A sliding spool meters 30 L/min of oil at up to 350 bar in a pressure-control valve. It runs in a hardened 9.000 to 9.004 mm bore that supply pressure shrinks by 0.0045 mm. Measured from the ledge where the spool rests, the bore's open end is 36 mm below. A supply gallery lies 24.9 to 20.5 mm below and a tank gallery 8.4 to 4 mm below. Above the ledge the bore is 11.25 mm wide, and a fixed stop stands at 5.5 mm.

The spool must travel 4 mm. At rest it joins supply to the open end through 2 mm of opening; it shuts this after 2 mm and joins tank to the open end after 2.3 mm. A 6.5 mm spring, 18.7 mm long at rest with its far end 12.2 mm above the ledge, pushes it down. About 0.4 L/min must bleed through it to the spring side at 9 bar, past a bought screen 5 mm across and 1.5 mm thick. Yearly need: 5,000.

Wear and microns of play call for a hard, ground surface: 16MnCr5, turned, cross drilled, case hardened and ground to 8.989 to 8.993 mm. Pairing each spool with its bore at 10 to 12 µm leaves at least 5 µm under full pressure.

Two rows of four 3 mm holes sit 21 and 12.2 mm below the flange. With 2 mm showing, the lower row opens 20 mm². A 6 mm passage joins both rows to the open end.

The flange is 1.5 mm thick, so the stop at 5.5 mm allows 4 mm of travel. A 1 mm vent links the spring pocket to the relief under the flange, so the flange leaves either stop freely.

The bleed is a 0.5 mm orifice. At 9 bar oil leaves it at about 46 m/s; with a discharge coefficient of 0.7 that is 0.38 L/min. A funnel from the screen's shoulder keeps the fine hole only 1.1 mm long, which suits a small drill.

Three grooves on each end land even out the pressure around it.

The model, in OpenSCAD:

```openscad
// Spool. z = 0 is its open end, 31 mm below the ledge at rest, and z runs up to the flange.
// SPOOL_LEDGE, SUPPLY_Z and TANK_Z are counted from the bore's open end, 5 mm lower.

$fn = 96;

eps = 0.01;

EDGE = 0.2;
DRILL_POINT = 118;
SUPPLY_OPENING = 2;
OVERLAP = 0.3;
BORE = 9;
SPOOL_LEDGE = 36;
SUPPLY_Z = 13.3;
TANK_Z = 29.8;
GALLERY_W = 4.4;
SUPPLY_EDGE = SUPPLY_Z + GALLERY_W / 2;
TANK_EDGE = TANK_Z - GALLERY_W / 2;
SPOOL_D = BORE - 0.01;
SPOOL_SETBACK = 5;
SPOOL_LAND = SPOOL_LEDGE - SPOOL_SETBACK;
SPOOL_FLANGE_D = 10.4;
SPOOL_L = SPOOL_LAND + 1.5;
PASSAGE_D = 6;
PASSAGE_L = 21;
ORIFICE_D = 0.5;
POCKET_D = 6.8;
SPOOL_POCKET_L = 8;
METER_D = 3;
METER_HOLES = 4;
METER_ROWS = [SUPPLY_EDGE - SUPPLY_OPENING + METER_D / 2 - SPOOL_SETBACK,
              TANK_EDGE - SUPPLY_OPENING - OVERLAP - METER_D / 2 - SPOOL_SETBACK];
SPOOL_OUTSIDE = [[SPOOL_D - 0.6, 0], [SPOOL_D, 0.3], [SPOOL_D, SPOOL_LAND], [SPOOL_FLANGE_D, SPOOL_LAND],
                 [SPOOL_FLANGE_D, SPOOL_L - EDGE], [SPOOL_FLANGE_D - 2 * EDGE, SPOOL_L]];
RELIEF_W = 1.6;
VENT_D = 1;  // the vent keeps the same pressure on both sides of the flange, so that it leaves either stop freely
VENT_Z = SPOOL_LAND - RELIEF_W / 2;
SPOOL_ROOT = SPOOL_D - 2 * EDGE;
BALANCE_ROWS = [1.1, 25.5];
BALANCE_PITCH = 1.2;
BALANCE_W = 0.5;
BALANCE_GROOVES = [for (first = BALANCE_ROWS, k = [0:2])  // three on each land that holds a pressure drop
                   [first + k * BALANCE_PITCH, BALANCE_W]];
WAIST_W = METER_ROWS[1] - METER_ROWS[0] - METER_D - 2;
// between the rows, where supply pressure shrinks the bore, and under the flange
SPOOL_RELIEFS = [[(METER_ROWS[0] + METER_ROWS[1] - WAIST_W) / 2, WAIST_W],
                 [SPOOL_LAND - RELIEF_W, RELIEF_W]];
SCREEN_SEAT_D = 5;
SCREEN_T = 1.5;
FUNNEL_D = 3.5;
SCREEN_SHOULDER = PASSAGE_L + SCREEN_T;
FUNNEL_APEX = SCREEN_SHOULDER + FUNNEL_D / 2 / tan(DRILL_POINT / 2);

// A half profile from [diameter, z] corners.
module outline(corners) {
    polygon([for (c = corners) [c[0] / 2, c[1]]]);
}

module groove(z, width) {
    translate([SPOOL_ROOT / 2, z])
        square([(SPOOL_D - SPOOL_ROOT) / 2 + eps, width]);
}

// Passage, screen seat and funnel, from the bottom.
module passage() {
    outline([[-eps, -eps], [PASSAGE_D, -eps], [PASSAGE_D, PASSAGE_L],
             [SCREEN_SEAT_D, PASSAGE_L], [SCREEN_SEAT_D, SCREEN_SHOULDER],
             [FUNNEL_D, SCREEN_SHOULDER], [0, FUNNEL_APEX], [-eps, FUNNEL_APEX]]);
}

// Pocket from the top, with the orifice down into the passage.
module pocket() {
    outline([[-eps, PASSAGE_L], [ORIFICE_D, PASSAGE_L], [ORIFICE_D, SPOOL_L - SPOOL_POCKET_L],
             [POCKET_D, SPOOL_L - SPOOL_POCKET_L], [POCKET_D, SPOOL_L + eps], [-eps, SPOOL_L + eps]]);
}

// A hole from the axis outward.
module radial(d, angle, z) {
    translate([0, 0, z])
        rotate([0, 90, angle])
            cylinder(d = d, h = SPOOL_D);
}

module spool() {
    difference() {
        rotate_extrude()
            difference() {
                outline(concat([[0, 0]], SPOOL_OUTSIDE, [[0, SPOOL_L]]));
                for (sizes = concat(BALANCE_GROOVES, SPOOL_RELIEFS))
                    groove(sizes[0], sizes[1]);
                passage();
                pocket();
            }
        for (z = METER_ROWS, k = [0:METER_HOLES - 1])
            radial(METER_D, k * 360 / METER_HOLES, z);
        radial(VENT_D, 0, VENT_Z);
    }
}

spool();
```
